- Part of a rocking cradle that carries both drive wheels of a bed mover; it holds the cradle's front pivot and its two rocking stops.
- Datum: the pivot axis, which runs lengthwise.
- Above: the underside of a weldable steel plate, 25 mm higher and 138 mm wide, whose end lies 10 mm short of this part's front face.
- Pivot and stops are shoulder screws, with 16 mm shoulders that seat on the front face and M12 threads 18 mm long. The stops stand at pivot height, 57 mm to each side.
- Tyres turn beside it, 72 mm from the axis.
- Pivot load: up to 2,100 N downward, as the frame rests on the pivot screw, and 1,470 N lengthwise. A stop takes load when the floor twists by more than 1 degree.
- A second pivot, 285 mm behind, must lie in line.
- Yearly need: 120.

All three screws need a full thread and a flat seat, so one thick plate serves better than a bracket with bosses. An M12 thread of 18 mm fits into 20 mm of S355, tapped right through.

The stops at 57 mm ask for metal well out to the sides. I make the lug as wide as the plate above, 138 mm. This leaves 12 mm from each stop's centre to the edge, so the 16 mm shoulders seat fully, and 3 mm to the tyres. It reaches 16 mm below the axis, twice the shoulder's radius. The lower corners are rounded to 10 mm.

The outline is laser-cut. The lug is welded under the plate along its whole width, which also stiffens the cradle across. Only then are the holes drilled and tapped, in one setting with the rear pivot, because welding would pull them out of line and the cradle would bind.

CAD program (build123d, mm):

```python
"""Nose lug. x runs across and y up from the floor, with the pivot axis at y = 72; the front face lies on z = 0."""

from collections import namedtuple
from build123d import *

DOWN = (0, 0, -1)
SIDES = (-1, 1)
ON_BASE = (Align.CENTER, Align.CENTER, Align.MIN)
HEAVY = 20
PITCH = {3: 0.5, 4: 0.7, 5: 0.8, 6: 1, 8: 1.25, 10: 1.5, 12: 1.75}
WHEEL_D = 125
AXLE_Z = WHEEL_D / 2
GEAR_CASE = 69
DRIVE_Z = AXLE_Z + GEAR_CASE / 2
CRADLE_HALF = 69
PIVOT_Z = 72
PIVOT_LUG_R = 16
SHOULDER_THREAD = (12, 18)
ROCK_STOP_X = 57
Drilling = namedtuple("Drilling", "at along d depth kind blind sink spot", defaults=("plain", False, 0, None))


def facing(at, normal):
    return Plane(at, z_dir=normal).location


def drill_all(holes):
    """Blind threads have their core drilled three pitches further; sink is a 90 degree mouth, spot a counterbore."""
    for hole in holes:
        with Locations(facing(hole.at, hole.along)):
            Cylinder(hole.d / 2, hole.depth, align=ON_BASE, mode=Mode.SUBTRACT)
            if hole.kind == "tapped" and hole.blind:
                Cylinder((hole.d - PITCH[hole.d]) / 2, hole.depth + 3 * PITCH[hole.d], align=ON_BASE, mode=Mode.SUBTRACT)
            if hole.sink:
                Cone(hole.sink / 2, 0, hole.sink / 2, align=ON_BASE, mode=Mode.SUBTRACT)
            if hole.spot:
                Cylinder(hole.spot[0] / 2, hole.spot[1], align=ON_BASE, mode=Mode.SUBTRACT)


def through(places, t, d, kind="plain", **more):
    """Holes down through a plate that lies on z = 0."""
    return [Drilling((x, y, t), DOWN, d, t, kind, **more) for x, y in places]


def outline(corners, plane=Plane.XY):
    """A polygon of (x, y) or (x, y, radius) corners."""
    with BuildSketch() as shape:
        Polygon(*[corner[:2] for corner in corners], align=None)
        for x, y, radius in (corner for corner in corners if len(corner) > 2):
            fillet(shape.vertices().sort_by_distance((x, y, 0))[0], radius)
    face = shape.sketch.face()
    return plane * (face if face.normal_at().Z > 0 else -face)


ROCK_STOPS = [(s * ROCK_STOP_X, PIVOT_Z) for s in SIDES]
NOSE_LUG_HOLES = through([(0, PIVOT_Z), *ROCK_STOPS], HEAVY, SHOULDER_THREAD[0], "tapped")
top = CRADLE_HALF
bottom = CRADLE_HALF
t = HEAVY
holes = NOSE_LUG_HOLES

low = PIVOT_Z - PIVOT_LUG_R
with BuildPart() as lug:
    extrude(outline([(-top, DRIVE_Z), (-bottom, low, 10), (bottom, low, 10), (top, DRIVE_Z)]), t)
    drill_all(holes)

result = lug.part
```
